A long aluminium box sits on a robot's round base. This panel closes the gap between them on the operator's side and carries the controls.

Datum: base centre on the deck; x along the box, y toward the operator, z up, in mm.
- Box wall: leans out from y 63, z 3 to y 110, z 217. Above that the box slopes back in at 37° from upright, and the panel's middle must continue that slope in one plane.
- Seat plate at z 3: its edge is straight at y 270 from x -110 to 110, then follows a circle of radius 292 round to the wall.
- It must close against wall and seat plate without gaps.
- Controls in one row at z 109: stop button at x 0 (22.3 hole, 90 disc); 19 mm controls at x ±75 and ±112, heads 22 across.
- Rain and hand pushes.
- Ten a year; no money for press tools.

The controls need a flat face and the base needs a round edge. Pressing a smooth blend between them would take a die, so the panel is folded from one sheet of 1.52 mm aluminium, which welds to the box.

The middle is a flat face in the plane of the box's slope, about 440 mm wide at the top and 220 mm at the bottom. At the height of the controls it is about 330 mm wide, and the outer heads reach only 123 mm from the centre.

On each side a fan of six narrow facets runs from the flat face round to the wall. Their folds all point at one apex behind the wall, so each facet stays flat. Six are enough: along the lower edge each leaves the circle by less than 1 mm.

The five holes are laser cut with the outline. The twelve shallow bends are then bumped on the press brake, from the tips inward.

CAD program (FreeCAD, mm):

```python
"""Far fairing. Here z counts from the ground, so the brief's datum on the deck lies at z 470; x and y are the brief's."""

import math
import FreeCAD as App
import Part
from FreeCAD import Vector

T15 = 1.52
T30 = 3.04
DECK_TOP = 470
BOX_Z = DECK_TOP + T30
BOX_FLOOR_Y = 63
CREASE_Y = 110
CREASE_Z = 687
STRIP_ANGLE = 37
FAIRING_R, FAIRING_FACETS, FAIRING_APEX_X, FAIRING_APEX_RISE = 292, 6, 228, 18
STOP_Z = 579
STOP_HOLE = 22.3
BUTTON_D, BUTTONS, SOUNDER, KEY_SWITCH = 19, [(-112, 0), (-75, 0)], (75, 0), (112, 0)  # reset, send, sounder and the brakes' release key, from the operator's left (the brief's +x) to the right
CONTROLS = [*BUTTONS, SOUNDER, KEY_SWITCH]


def polar(r, degrees):
    return r * math.cos(math.radians(degrees)), r * math.sin(math.radians(degrees))


def on_strip(s, out=0):
    """(y, z) on the plane of the box's upper strip: s up the slope from the crease, and out from its face."""
    cos, sin = polar(1, STRIP_ANGLE)
    return CREASE_Y - s * sin + out * cos, CREASE_Z + s * cos + out * sin


def strip_plane(side, s, out=0, x=0):
    """A work plane on that slope, its z pointing out of the box and its y up the slope."""
    (y, z), (cos, sin) = on_strip(s, out), polar(1, STRIP_ANGLE)
    x_dir, z_dir = Vector(-side, 0, 0), Vector(0, side * cos, sin)
    return App.Placement(Vector(x, side * y, z), App.Rotation(x_dir, z_dir.cross(x_dir), z_dir, "ZXY"))


def up_strip(z, out=0):
    """How far up that slope the height z lies."""
    cos, sin = polar(1, STRIP_ANGLE)
    return (z - CREASE_Z - out * sin) / cos


def polygon_face(points):
    return Part.Face(Part.makePolygon([*points, points[0]]))


def folded(flats, t, r):
    """Sheet metal of thickness t behind flat faces, whose corners run anticlockwise seen from outside. Each edge that two faces share is a bend of inside radius r."""
    normals = [sum((a.cross(b) for a, b in zip(f, f[1:] + f[:1])), Vector()).normalize() for f in flats]
    corners, bends = [list(f) for f in flats], []
    sides = [(i, k, f[k], f[(k + 1) % len(f)]) for i, f in enumerate(flats) for k in range(len(f))]
    for i, k, a, b in sides:
        for j, _, c, d in sides:
            if i != j and (a - d).Length + (b - c).Length < 1e-6:
                along = (b - a).normalize()
                angle = math.atan2(normals[i].cross(normals[j]).dot(along), normals[i].dot(normals[j]))
                radius = r + t if angle > 0 else -r
                setback = normals[i].cross(along) * (radius * math.tan(angle / 2))
                corners[i][k], corners[i][(k + 1) % len(flats[i])] = a + setback, b + setback
                if i < j:
                    bends.append((a + setback, b + setback, normals[i], radius, angle))
    pieces = [polygon_face(outline).extrude(normal * -t) for outline, normal in zip(corners, normals)]
    for a, b, normal, radius, angle in bends:
        section = polygon_face([a, b, b - normal * t, a - normal * t])
        pieces.append(section.revolve(a - normal * radius, (b - a) * angle, math.degrees(abs(angle))))
    return pieces[0].multiFuse(pieces[1:]).removeSplitter()


def holes(piece, d, places, plane, depth):
    """The piece with holes at the places of a work plane, to this depth on either side of the plane."""
    axis = plane.Rotation.multVec(Vector(0, 0, 1))
    return piece.cut([Part.makeCylinder(d / 2, 2 * depth, plane.multVec(Vector(x, y, -depth)), axis) for x, y in places])


WALL_WAY = Vector(0, CREASE_Y - BOX_FLOOR_Y, CREASE_Z - BOX_Z).normalize()
WALL_OUT = Vector(0, WALL_WAY.z, -WALL_WAY.y)


def fairing_rim():
    """The corners of the fairing's lower edge, from its flat face round to the box's wall."""
    z = BOX_Z + 1
    first = math.degrees(math.asin(on_strip(up_strip(z))[0] / FAIRING_R))
    last = math.degrees(math.asin((BOX_FLOOR_Y + 2) / FAIRING_R))
    return [Vector(*polar(FAIRING_R, first + (last - first) * k / FAIRING_FACETS), z) for k in range(FAIRING_FACETS + 1)]


def make_fairing():
    """Drawn on the operator's side, +y: a flat face between two fans of facets, which point at an apex behind the wall."""
    rim, apex = fairing_rim(), Vector(FAIRING_APEX_X, *on_strip(FAIRING_APEX_RISE))
    off_wall = lambda p: (p - Vector(0, CREASE_Y, CREASE_Z)).dot(WALL_OUT) - 1.1
    top = [apex + (p - apex) * (off_wall(apex) / (off_wall(apex) - off_wall(p))) for p in rim]
    fan = [[top[k], top[k + 1], rim[k + 1], rim[k]] for k in range(FAIRING_FACETS)]
    flip = lambda p: Vector(-p.x, p.y, p.z)
    fairing = folded([[flip(top[0]), top[0], rim[0], flip(rim[0])], *fan, *([flip(p) for p in facet[::-1]] for facet in fan)], T15, T15)
    return holes(fairing, STOP_HOLE, [(0, 0)], strip_plane(1, up_strip(STOP_Z)), 5)


result = holes(make_fairing(), BUTTON_D + 0.3, CONTROLS, strip_plane(1, up_strip(STOP_Z)), 5)
Part.show(result)
```
